A wheel motor's cable bundle, 18 mm thick, comes down to the motor's tail and moves whenever the wheel steers or rises. Something must hold it there, so that the connectors feel no pull.

Work from the motor's axis, looking at the tail. Two of the brake's M6 screws may be used, 57.2 mm either side of the axis and 33 mm above it; the brake's end face is flat. In the middle of that face sits an encoder, 56 mm across and 16 mm high, with ears reaching 41 mm to each side. Its cable leaves upward at a slant of 45°, with its middle 10 mm off the brake's face. Two brake-release screws with 13 mm heads lie level with the axis, 54 mm to each side, and must stay reachable.

The bundle's middle belongs 190 mm above the axis. It hangs in a clip whose M6 screw sits 20 mm higher. Allow 30 N in any direction, with damp and dust. Make 120 a year.

Everything to be joined lies near one plane, so a flat plate will do, with no bend. I laser cut it from 3 mm S235, then tumble and zinc plate it.

The shape is an arch on two legs. The opening between the legs is 90 mm wide, which clears the encoder's ears by 4 mm a side, and it narrows upward. The slanting cable crosses one leg, with its middle 7 mm above the plate. The legs end 20 mm above the axis, so a tool reaches the release screws below them. Above the opening, the plate tapers to the clip's hole, 210 mm up.

The worst load pushes the top out of the plane: 30 N × 157 mm = 4.7 N m at the foot screws. Each leg is 25 mm wide there, less a 6.6 mm hole, so both together have 55 mm³ and see 85 MPa. The outline is symmetrical and fits either way round.

CAD program (CadQuery, mm):

```python
"""Loom bracket."""

import math
import cadquery as cq


def polar(radius, angle):
    return radius * math.cos(math.radians(angle)), radius * math.sin(math.radians(angle))


def bolt_circle(d, count, first=0):
    return [polar(d / 2, first + 360 * k / count) for k in range(count)]


CLEAR = {3: 3.4, 4: 4.5, 5: 5.5, 6: 6.6, 8: 9, 10: 11, 12: 13.5, 16: 17.5, 20: 22}  # ISO 273, medium
BRAKE_SCREWS = bolt_circle(132, 3, 60)
LEG_LOOM = 18
BRACKET_T, BRACKET_CLIP = 3, 190  # thickness, and height of the bundle's middle above the motor's axis


def swapped(points):
    return [(y, x) for x, y in points]


def across(points):
    """The points, and their mirror images on the other side of x = 0 in the opposite order."""
    return [*points, *[(-x, y) for x, y in reversed(points)]]


def clip_reach(loom):
    """From a P-clip's loom to its screw."""
    return loom / 2 + 11


feet = [p for p in swapped(BRAKE_SCREWS) if p[1] > 0]
bracket = (
    cq.Workplane("XY")
    .polyline(across([(20, 95), (45, 50), (45, 20), (70, 20), (70, 55), (32, BRACKET_CLIP + 35)]))
    .close()
    .extrude(BRACKET_T)
    .edges("|Z")
    .fillet(5)
    .faces(">Z")
    .workplane(origin=(0, 0, 0))
    .pushPoints([*feet, (0, BRACKET_CLIP + clip_reach(LEG_LOOM))])
    .hole(CLEAR[6])
)

result = bracket
```
